On the end of a robot wrist's motor shaft, one nut must compress a clutch spring, carry an encoder's code wheel and hold a small bearing, all at 3,000 rpm; 60 are needed a year. Heights are from the shaft's shoulder, which is 16 mm across. The shaft has an M14 × 0.5 thread from 1 to 2.8 and a ground tip of 13.19 mm from 3.1 to 5.8. The spring, up to 24 mm across, pushes up with 65 N at height 0. A 10 × 15 × 4 bearing must end at 10, and so must the code wheel, which is 0.5 thick with a 25.04 mm bore and 39 mm outside diameter. A brake solenoid stands beyond 18 mm radius, up to height 2.

The encoder reads a fine pattern, so the code wheel must run true, and a thread cannot centre it. The thread only pulls the nut down. A short bore of 13.2 mm (H6) above it fits the shaft's ground tip and does the centring.

That register, the 15 mm bearing seat and the 25 mm pilot for the code wheel are turned in one chucking, so they share an axis. C45 holds these fits and a fine thread.

The underside lands on the shaft's shoulder, which fixes the spring's height and so its force. The body is 25 mm across, enough to cover the spring. Only from height 8 does it widen to a 39 mm flange, 1.5 mm thick, which supports the code wheel and clears the solenoid by 6 mm.

Two 2 mm holes on a 20 mm circle take a pin spanner.

The model, in CadQuery:

```python
"""Small rotor nut."""

import math
import cadquery as cq


class SMALL:
    code_r = 17.5
    tube_bearing = ("6700", 10, 15, 4)
    seals = {"output": (14, 20, 3)}
    star_root = 12.5


class ROTOR_NUT:  # heights above the shaft's shoulder, but for the radial step to the register and the flange's thickness
    run_out = 1
    relief = 3.7
    register = 5.8
    step = 0.4
    high = 10
    flange = 1.5


CODE_WHEEL = 0.5


def polar(r, angle, z=0.0):
    return (r * math.cos(math.radians(angle)), r * math.sin(math.radians(angle)), z)


def bolt_circle(pcd, count, z=0.0, first=0.0):
    return [polar(pcd / 2, first + 360 * k / count, z) for k in range(count)]


def turn(profile):
    """Revolves (r, z) corners about the z axis."""
    return cq.Workplane("XZ").polyline(profile).close().revolve(360, (0, 0, 0), (0, 1, 0))


def shaft_end_r(m):
    return m.seals["output"][0] / 2


def register_r(m):
    """The shaft's tip centres the rotor nut within 0.015; the thread only draws it down."""
    return shaft_end_r(m) - ROTOR_NUT.step


def nut_pilot_r(m):
    return m.tube_bearing[2] / 2 + 5


def rotor_nut_profile(m, thread_r):
    """It loads the clutch, carries the code wheel and holds the small bearing. Both seats and the register are turned in one chucking."""
    n, seat_r, floor, deck_z = ROTOR_NUT, m.tube_bearing[2] / 2, ROTOR_NUT.register, ROTOR_NUT.high - CODE_WHEEL
    return [(thread_r, n.run_out), (shaft_end_r(m) + 0.2, n.run_out), (shaft_end_r(m) + 0.2, 0), (m.star_root, 0), (m.star_root, deck_z - n.flange), (m.code_r + 2, deck_z - n.flange), (m.code_r + 2, deck_z),
            (nut_pilot_r(m), deck_z), (nut_pilot_r(m), n.high), (seat_r + 0.3, n.high), (seat_r, n.high - 0.3), (seat_r, floor),
            (register_r(m), floor), (register_r(m), n.relief + n.step), (thread_r, n.relief + shaft_end_r(m) - thread_r)]


def spanner_hole(d, depth):
    """What a hole takes away, down from its mouth."""
    return turn([(0, 0), (d / 2, 0), (d / 2, -depth), (0, -depth - 0.3 * d)])


m = SMALL

result = turn(rotor_nut_profile(m, shaft_end_r(m)))
for p in bolt_circle(2 * nut_pilot_r(m) - 5, 2, ROTOR_NUT.high):
    result = result.cut(spanner_hole(2, 2.5).translate(p))
```
